- Upper front of a robot's base, in full view of shoppers.
- Datum: floor under the axle's middle; x sideways, y back, z up. Axle at z = 110.
- Below: another shell, along a plane through the axle that rises 32 degrees forward. Its screw tabs meet this part 95 mm from the axle along that plane, at x = ±84, with the screws 7 mm above the plane.
- Behind, at y = 0: screws at x = ±24, z = 298.5; 4.8 mm locating holes at x = ±86, z = 209.
- Sides: support rings of radius 103.5 about the axle; wheel housings from x = ±103.
- Mast rails, 15 x 40, rise at x = ±44.7, with leads between them. A sleeve that stands on the deck covers their openings.
- Laser scanner, 60 mm across, at y = -85, seated separately at z = 292; ears, 8.6 mm across, at ±21, ±26 from its centre. Its beam needs everything above z = 309 clear. A computer and circuit boards stand below, inside the shell.
- Light board: front face y = -106, screws at z = 195 (x = ±8) and 226; light up to z = 219.
- Handling loads, splashes. 30 a year.

This shell joins a drum, a tower and an overhanging deck, with bosses inside. A mould for it would need slides, which 30 a year don't repay. It is sintered in PA12 with a 3 mm wall, then filled, sanded and painted.

The deck's top is at z = 306, 3 mm under the scanner's beam. The scanner stands on its own seat, so the shell only leaves a well around it, with 1.2 mm of room, and cannot tilt it.

A bare well would not keep splashes out. Water would run through the gap round the scanner, and through two notches, 9 mm wide and 7 mm high, that cut the deck's front edge at x = ±21, down to the computer and circuit boards. So the well has a collar under the deck, 2 mm thick, that is solid to the front wall and ends at z = 295, 3 mm above the scanner's seat. A ring of soft closed-cell foam, 4 mm high, is glued round the inside of the collar's foot, where it closes the gap of 1.1 to 1.2 mm to the scanner's fixed base and ears. Its inside is cut 0.8 mm smaller all round than the scanner's outline. In the corners between base and ears the gap grows to 2.5 mm, and a plain strip, 2 mm thick, would fall short. The notches pass through the collar too: their floor, at z = 299, is level with the ring's top and drains the gap to the front. Without them, water would rise over the base's top, at z = 304, and run in under the spinning head.

The deck's edge is cut for the front halves of two 16 x 41 mm rail openings and of the leads' way. The drum's inside radius of 104 mm sits over the side rings with 0.5 mm of play.

Two tapered pegs find the holes behind. M3 threaded inserts take the screws at the deck and the sloping seam, since these joints are reopened for service. Three short bosses carry the light board behind a 5 mm slot.

The model, in build123d:

```python
"""Nose."""

import functools
import math
from build123d import *

LOW = (Align.CENTER, Align.CENTER, Align.MIN)
HIGH = (Align.CENTER, Align.CENTER, Align.MAX)
DOWN = (0, 0, -1)
BACK = (0, 1, 0)
SIDES = (1, -1)
CLEAR = {3: 3.4, 4: 4.5, 5: 5.5, 6: 6.6, 8: 9}
PILOT = {2.2: 1.75, 2.9: 2.3}  # for thread-forming screws in PA12
INSERTS = {3: (4, 6), 4: (5, 8)}  # heat-set inserts: hole, length


def grid(x, y):
    """The four corners x and y off the middle."""
    return [(i * x, j * y) for i in SIDES for j in SIDES]


def mirrored(*points):
    """The points on the left, then on the right."""
    return [(side * p[0], *p[1:]) for side in SIDES for p in points]


AXLE_Z = 110
AXLE_FLAT = 7.5
PLATE_Z = AXLE_Z + AXLE_FLAT
BATTERY_AT = (15, -10)
SHELL_SCREWS, SHELL_LUG_T = grid(92, 58), 7
BELLY_SCREWS = grid(79, 45)
BELLY_OPENING = (146, -73.5, 81, 46, 98)
NOSE_BOARD_Y = -106
NOSE_BOARD_HOLES = [(0, -65), (0, 65), *mirrored((8, -11), (8, 34))]
WALL = 3
DRUM_R = 107
BODY_HALF = 102.5
BELLY_Z = 44
SEAM_ANGLE, SEAM = 32, 0.6  # the seam across the front lies in a plane through the axle
SEAM_SCREWS = mirrored((84, -95, 7))
NOSE_Y = -113
TOWER_BACK = 70
TOWER_ROWS = [(20, 76, 44), (120, 76, 44), (166, 68, 36), (205, 61, 30), (245, 58, 26), (275, 58, 26)]  # height, half width, radius of the nose's corners
TOWER_BLEND = 16
DECK_Z = 306
DECK_SCREWS = mirrored((24, 298.5))
PEGS = mirrored((86, 209))
CAP_W, CAP_D, CAP_H, CAP_R, CAP_Y = 122, 68, 21, 30, -87
SCOOP_R, SCOOP_GAP, SCOOP_TILT = 550, 98, 37  # the arch under the nose
POD_X, POD_Z, POD_W, POD_H, POD_Y, POD_BLEND = 64.5, 87, 55, 30, NOSE_Y + 0.5, 2.8  # the sonar pods run out in the nose's rounded corners
SONAR_PITCH, SONAR_CAN, SONAR_L = 26, 16, 12
SONAR_Y = POD_Y + SONAR_L + 1
STRIP_Z, STRIP_L, STRIP_W = 161, 116, 5
TOF_X, TOF_Z, TOF_W, TOF_H, TOF_Y = 30, 126.5, 11, 10, -107
CONTACT_X = 25
CONTACT_Z = 91
CONTACT_W = 16
CONTACT_T = 3
CONTACT_SCREW_Y = -102
LIDAR_Y = -85
LIDAR_D = 60
LIDAR_SEAT = 292
LIDAR_EARS = grid(21, 26)
COLLAR_T, COLLAR_Z = 2, 295  # the collar round the lidar's well: its wall and its foot, which holds a foam ring
LOUVRE_ZS = (257, 264, 271, 278)
LOUVRE_W = 76
LOUVRE_DEEP = 7
TAIL_RIGHT, TAIL_LEFT, TAIL_KNEE, TAIL_END, TAIL_FLOOR, TAIL_TOP, TAIL_R = -76, 46, 104, 228, 62, 160, 12
TAIL_SEAM_Y = 196
TAIL_BOSS = 11
TAIL_BOSS_L = 13
TAIL_SCREWS = [(38, 152), (-18, 152), (38, 78), (-68, 78)]
FAIRING_W, FAIRING_TOP, FAIRING_OVER = 68, 222, 29  # over the rear leg
REAR_SONAR_Y, REAR_SONAR_Z = TAIL_END - SONAR_L - 1, 128
LEG_TILT = 50
LEG_AT = (0, 92, 176)
RAIL_W = 15
RAIL_D = 40
RAIL_R = 7
RAIL_LEAN = 1.35
RAIL_FOOT_X = 49
RAIL_FOOT_Z = 124


def rail_x(z):
    """The middle of a mast rail at that height."""
    return RAIL_FOOT_X - (z - RAIL_FOOT_Z) * math.tan(math.radians(RAIL_LEAN))


def facing_front(y):
    """A sketch plane across the robot: x to the robot's left, y upward, its normal to the front."""
    return Plane.XZ.offset(-y)


def at(point, out):
    """The place of a screw or a hole: on a face at that point, with z out of the face."""
    return Plane(point, z_dir=out).location


REAR_SONAR_PLACE = Pos(0, REAR_SONAR_Y, REAR_SONAR_Z) * Rot(-90, 0, 0)
SEAM_PLANE = Plane(Pos(0, 0, AXLE_Z) * Rot(-SEAM_ANGLE, 0, 0))
SEAM_PLACES = [SEAM_PLANE.location * at(point, BACK) for point in SEAM_SCREWS]


def hole(d, depth):
    """Cuts a flat-bottomed hole down from the current locations."""
    Cylinder(d / 2, depth, align=HIGH, mode=Mode.SUBTRACT)


def tower_section(z, half, corner, inset):
    half, front, back = half - inset, NOSE_Y + inset, TOWER_BACK - inset
    right = [(half - 5, front), (half, -30), (half, 30), (half - 7, back)]
    with BuildSketch(Plane.XY.offset(z)) as section:
        Polygon(*right, *[(-x, y) for x, y in reversed(right)], align=None)
        for y, radius in ((front, corner), (back, 14), (-30, 200), (30, 80)):
            fillet([v for v in section.vertices() if abs(v.Y - y) < 1e-6 and abs(v.X) > half - 7.01], radius - inset)
    return section.sketch


def on_drum(edge):
    points = [edge @ t for t in (0, 0.3, 0.5, 1)]
    return points[2].Z > BELLY_Z + 5 and all(abs(math.hypot(p.Y, p.Z - AXLE_Z) - DRUM_R) < 0.01 and abs(p.X) < 90 for p in points)


def fairing_y(z):
    """The fairing's back, which runs beside the rear leg, at that height."""
    tilt = math.radians(LEG_TILT)
    return LEG_AT[1] + FAIRING_OVER / math.cos(tilt) + (LEG_AT[2] - z) * math.tan(tilt)


@functools.cache
def base_body(inset):
    """The base's outer body, or with an inset the room in it: drum, tower, lidar cap, sonar pods and tail."""
    sections = [tower_section(*row, inset) for row in (*TOWER_ROWS, (DECK_Z - inset, *TOWER_ROWS[-1][1:]))]
    with BuildPart() as cap:
        with BuildSketch(Plane.XY.offset(DECK_Z - inset)):
            with Locations((0, CAP_Y)):
                RectangleRounded(CAP_W - 2 * inset, CAP_D - 2 * inset, CAP_R - inset)
        extrude(amount=2 * inset - CAP_H)
        if not inset:
            fillet(cap.faces().sort_by(Axis.Z)[0].edges(), 2.5)
    with BuildPart() as drum:
        with Locations((0, 0, AXLE_Z)):
            Cylinder(DRUM_R - inset, 2 * BODY_HALF + inset, rotation=(0, 90, 0))
    with BuildPart() as pods:
        with BuildSketch(facing_front(POD_Y + inset)):
            with Locations((0, POD_Z)):
                RectangleRounded(2 * POD_X + POD_W - 2 * inset, POD_H - 2 * inset, 8 - 2 * inset)
        extrude(amount=-30)
        if not inset:
            fillet(pods.faces().sort_by(Axis.Y)[0].edges(), 2.5)
            add(drum.part)
            fillet(pods.edges(Select.NEW), POD_BLEND)
            split(bisect_by=Plane.XY.offset(BELLY_Z))
    with BuildPart() as tail:
        with BuildSketch(Plane.YZ.offset(TAIL_RIGHT + inset)) as side:
            Polygon((0, BELLY_Z), (TAIL_KNEE, BELLY_Z), (TAIL_END, TAIL_FLOOR), (TAIL_END, TAIL_TOP), (0, TAIL_TOP), align=None)
            fillet(side.vertices().group_by(Axis.X)[-1], TAIL_R)
            offset(amount=-inset, kind=Kind.INTERSECTION)
        extrude(amount=TAIL_LEFT - TAIL_RIGHT - 2 * inset)
        if not inset:
            fillet([edge for edge in tail.faces().filter_by(Axis.X).edges() if edge.center().Y > TAIL_KNEE - 10], WALL)
    with BuildPart() as fairing:
        with BuildSketch(Plane.YZ) as side:
            Polygon((0, AXLE_Z), (fairing_y(AXLE_Z), AXLE_Z), (fairing_y(FAIRING_TOP), FAIRING_TOP), (0, FAIRING_TOP), align=None)
            fillet(side.vertices().group_by(Axis.Y)[-1].sort_by(Axis.X)[-1], 7)
            offset(amount=-inset, kind=Kind.INTERSECTION)
        extrude(amount=FAIRING_W / 2 - inset, both=True)
        fillet([edge for edge in fairing.faces().filter_by(Axis.X).edges() if edge.center().Z > TAIL_TOP and edge.center().Y > 10], 6 - inset)
    with BuildPart() as body:
        add(drum.part)
        loft(sections)
        split(bisect_by=Plane.XY.offset(BELLY_Z + inset))
        if not inset:
            fillet(body.edges().filter_by(on_drum), TOWER_BLEND)
        add(pods.part)
        add([cap.part, tail.part, fairing.part])
        with Locations(Pos(0, 0, AXLE_Z) * Rot(-SCOOP_TILT, 0, 0) * Pos(0, 0, -SCOOP_GAP - SCOOP_R)):
            Cylinder(SCOOP_R + inset, 300, rotation=(90, 0, -90), mode=Mode.SUBTRACT)
    return body.part


def belly_outline(wide, front, back, tongue_w, tongue_end):
    with BuildSketch() as outline:
        with Locations((0, front)):
            RectangleRounded(wide, back - front, 8, align=(Align.CENTER, Align.MIN))
        with Locations((BATTERY_AT[0], 0)):
            RectangleRounded(tongue_w, tongue_end, 3, align=(Align.CENTER, Align.MIN))
    return outline.sketch


@functools.cache
def base_shell():
    """The hollow base with the lugs, bosses and openings that its front and back share."""
    with BuildPart() as inside:
        for side, end in grid(1, 1):  # lugs under the chassis plate, with a gusset
            with BuildSketch(Plane.YZ.offset(side * 98.5)):
                Polygon((end * 52, PLATE_Z), (end * 106, PLATE_Z), (end * 106, 82), (end * 52, PLATE_Z - SHELL_LUG_T), align=None)
            extrude(amount=1.5, both=True)
            with Locations((side * 93, end * 79, PLATE_Z)):
                Box(14, 54, SHELL_LUG_T, align=HIGH)
        with Locations(*[(x, y, BELLY_Z + 1) for x, y in BELLY_SCREWS]):
            Cylinder(5.5, 10.5, align=LOW)
        with Locations(*[(x, 0, z + 2) for x, z in PEGS]):
            Box(10, 14, 13)
        with BuildSketch(facing_front(-15)):
            with Locations(*[(x, z + 5) for x, z in DECK_SCREWS]):
                SlotCenterToCenter(10, 9.6, rotation=90)
        extrude(amount=-TOWER_BACK - 14)
        with Locations(*[SEAM_PLANE.location * Pos(x, y, 2) for x, y, _ in SEAM_SCREWS]):
            Box(12, 11, 22, align=(Align.CENTER, Align.MAX, Align.CENTER))
        with Locations((0, TOWER_BACK, LOUVRE_ZS[0] - 4)):  # the wall is thicker at the louvres
            Box(LOUVRE_W + 6, LOUVRE_DEEP, LOUVRE_ZS[-1] - LOUVRE_ZS[0] + LOUVRE_DEEP + 9, align=(Align.CENTER, Align.MAX, Align.MIN))
        with Locations(*[REAR_SONAR_PLACE * Pos(side * SONAR_PITCH / 2, 0) for side in SIDES]):
            Cylinder(SONAR_CAN / 2 + 1.8, SONAR_L, align=LOW)
        with Locations(*[(x, TAIL_END, z) for x, z in TAIL_SCREWS]):
            Box(TAIL_BOSS, TAIL_END - TAIL_SEAM_Y + TAIL_BOSS_L, TAIL_BOSS, align=(Align.CENTER, Align.MAX, Align.CENTER))
    with BuildPart() as room:
        add(base_body(WALL))
        add(inside.part, mode=Mode.SUBTRACT)
    with BuildPart() as shell:
        add(base_body(0))
        add(room.part, mode=Mode.SUBTRACT)
        with BuildSketch(Plane.XY.offset(BELLY_Z - 1)):
            add(belly_outline(*BELLY_OPENING))
            with Locations(*SHELL_SCREWS):
                Circle(4.5)
        extrude(amount=WALL + 4, mode=Mode.SUBTRACT)
        with Locations(*[at((x, y, BELLY_Z), DOWN) for x, y in BELLY_SCREWS]):
            hole(INSERTS[4][0], INSERTS[4][1] + 1.5)
        with Locations(*[(x, y, PLATE_Z) for x, y in SHELL_SCREWS]):
            hole(CLEAR[4], SHELL_LUG_T)
        with BuildSketch(Plane.XY.offset(DECK_Z)):  # the ways of the rails and the mast's cables
            with Locations(*mirrored((rail_x(DECK_Z), 0))):
                RectangleRounded(RAIL_W + 1, RAIL_D + 1, RAIL_R)
            RectangleRounded(30, 26, 6)
        extrude(amount=-WALL - 0.5, mode=Mode.SUBTRACT)
    return shell.part


@functools.cache
def front_shell():
    """Nose and apron before they are parted at the seam."""
    cans = mirrored(*[(POD_X + side * SONAR_PITCH / 2, POD_Z) for side in SIDES])
    with BuildPart() as front:
        add(base_shell())
        split(bisect_by=Plane.XZ)
        with BuildSketch(facing_front(SONAR_Y)):
            with Locations(*cans):
                Circle(SONAR_CAN / 2 + 1.8)
        extrude(amount=SONAR_Y - POD_Y - 2)
        with BuildSketch(facing_front(TOF_Y)):
            with Locations(*mirrored((TOF_X, TOF_Z))):
                Rectangle(TOF_W + 6, TOF_H + 6)
        extrude(amount=4)
        with BuildSketch(facing_front(NOSE_BOARD_Y)):
            with Locations(*[(x, STRIP_Z + z) for x, z in NOSE_BOARD_HOLES]):
                Circle(3)
        extrude(amount=5)
        with Locations(*mirrored((CONTACT_X, -104.5, CONTACT_Z - CONTACT_T / 2))):  # shelves for the charge contacts
            Box(CONTACT_W, 13, 9, align=HIGH)
        with Locations(*mirrored((CONTACT_X, CONTACT_SCREW_Y, CONTACT_Z - CONTACT_T / 2))):
            hole(PILOT[2.9], 7.5)
        with BuildSketch(facing_front(NOSE_Y - 1)):
            with Locations(*cans):
                Circle(SONAR_CAN / 2 + 0.3)
            with Locations((0, STRIP_Z)):
                SlotOverall(STRIP_L, STRIP_W, rotation=90)
            with Locations(*mirrored((TOF_X, TOF_Z))):
                RectangleRounded(TOF_W, TOF_H, 2)
            with Locations(*mirrored((CONTACT_X, CONTACT_Z + 0.4))):
                Rectangle(CONTACT_W + 0.6, CONTACT_T + 0.8)
        extrude(amount=NOSE_Y - SONAR_Y - 1.5, mode=Mode.SUBTRACT)
        with Locations(*[(0, NOSE_Y + WALL, STRIP_Z + z) for z in (1 - STRIP_L / 2, 0, STRIP_L / 2 - 1)]):  # bridges behind the light's diffuser, which is bonded only to those on the shell below, so that the seam still opens
            Box(STRIP_W + 6, 1.2, 4, align=(Align.CENTER, Align.MIN, Align.CENTER))
        with Locations(*[at((x, NOSE_BOARD_Y, STRIP_Z + z), BACK) for x, z in NOSE_BOARD_HOLES]):
            hole(PILOT[2.2], 5.5)
    return front.part


with BuildPart() as nose:
    add(front_shell())
    split(bisect_by=SEAM_PLANE.offset(SEAM))
    with Locations(*SEAM_PLACES):
        hole(INSERTS[3][0], INSERTS[3][1] + 1.5)
    with BuildSketch(Plane.XY.offset(DECK_Z - 1)):  # the collar, solid to the front wall, so that the notches have a floor and sides
        with Locations((0, LIDAR_Y)):
            Circle(LIDAR_D / 2 + 1.2 + COLLAR_T)
            with Locations(*LIDAR_EARS):
                Circle(5.4 + COLLAR_T)
        with Locations((0, -115)):
            Rectangle(55, 9)
    extrude(amount=COLLAR_Z - DECK_Z + 1)
    with BuildSketch(Plane.XY.offset(DECK_Z)):  # the lidar's well, with room for its ears
        with Locations((0, LIDAR_Y)):
            Circle(LIDAR_D / 2 + 1.2)
            with Locations(*LIDAR_EARS):
                Circle(5.4)
    extrude(amount=LIDAR_SEAT - DECK_Z - 0.5, mode=Mode.SUBTRACT)
    with Locations(*[(x, LIDAR_Y + y - 7, DECK_Z) for x, y in LIDAR_EARS if y < 0]):  # notches that drain the well to the front
        Box(9, 14, 7, align=HIGH, mode=Mode.SUBTRACT)
    with Locations(*[at((x, 0, z), BACK) for x, z in DECK_SCREWS]):
        hole(INSERTS[3][0], INSERTS[3][1] + 3)
    with Locations(*[at((x, 0, z), BACK) for x, z in PEGS]):
        Cone(2, 1.7, 4, align=LOW)

result = nose.part
```
